A stair-climbing chair's track slides on a 5 mm plastic wear strip, which is held under a rail by five M4 x 12 countersunk screws. We need the part inside the rail that these screws pull against. The rail is a tube 528 mm long, 56 mm wide and 26 mm high inside, with 2 mm walls. From its front end the screws stand at 24, 144, 264, 384 and 504 mm on the centre line, and their tips reach 5.5 mm above the inner floor. Posts of 12 mm diameter cross the tube 13 mm above that floor, at 54, 174, 374 and 494 mm. The track drags the strip along with up to 172 N. The part goes in from the open end before the posts do; 400 are needed a year.

The rail's wall is 2 mm thick, which is under three turns of M4 thread, too little for a strip that gets replaced. One bar with all five threads is easier to place than five loose nuts inside a closed tube.

The posts leave 13 - 6 = 7 mm above the floor. A bar 6 mm thick passes under them with 1 mm to spare and gives the screws 5.5 mm of thread, nearly eight turns, without their tips coming through. The drag is only 172 / 5 = 34 N a screw, so 10 mm of width is plenty.

The bar is 504 mm long, from 12 to 516 mm, which leaves 12 mm beyond each end screw and keeps it inside the rail. It is sawn from 10 x 6 mm aluminium 6061-T6 flat bar and tapped in a jig, so that the pitch of 120 mm matches the strip.

The model, in CadQuery:

```python
"""Nut bar. Lies in a rail and takes the wear strip's screws"""

import cadquery as cq

RAIL_L = 528
STRIP_SCREWS = [24 + 120 * k for k in range(5)]
NUT_BAR, NUT_BAR_ENDS = (6, 10), (12, RAIL_L - 12)

bar = (
    cq.Workplane("XZ")
    .center(sum(NUT_BAR_ENDS) / 2, 0)
    .rect(NUT_BAR_ENDS[1] - NUT_BAR_ENDS[0], NUT_BAR[1])
    .center(-sum(NUT_BAR_ENDS) / 2, 0)
    .pushPoints([(x, 0) for x in STRIP_SCREWS])
    .circle(2)
    .extrude(-NUT_BAR[0])
)

result = bar
```
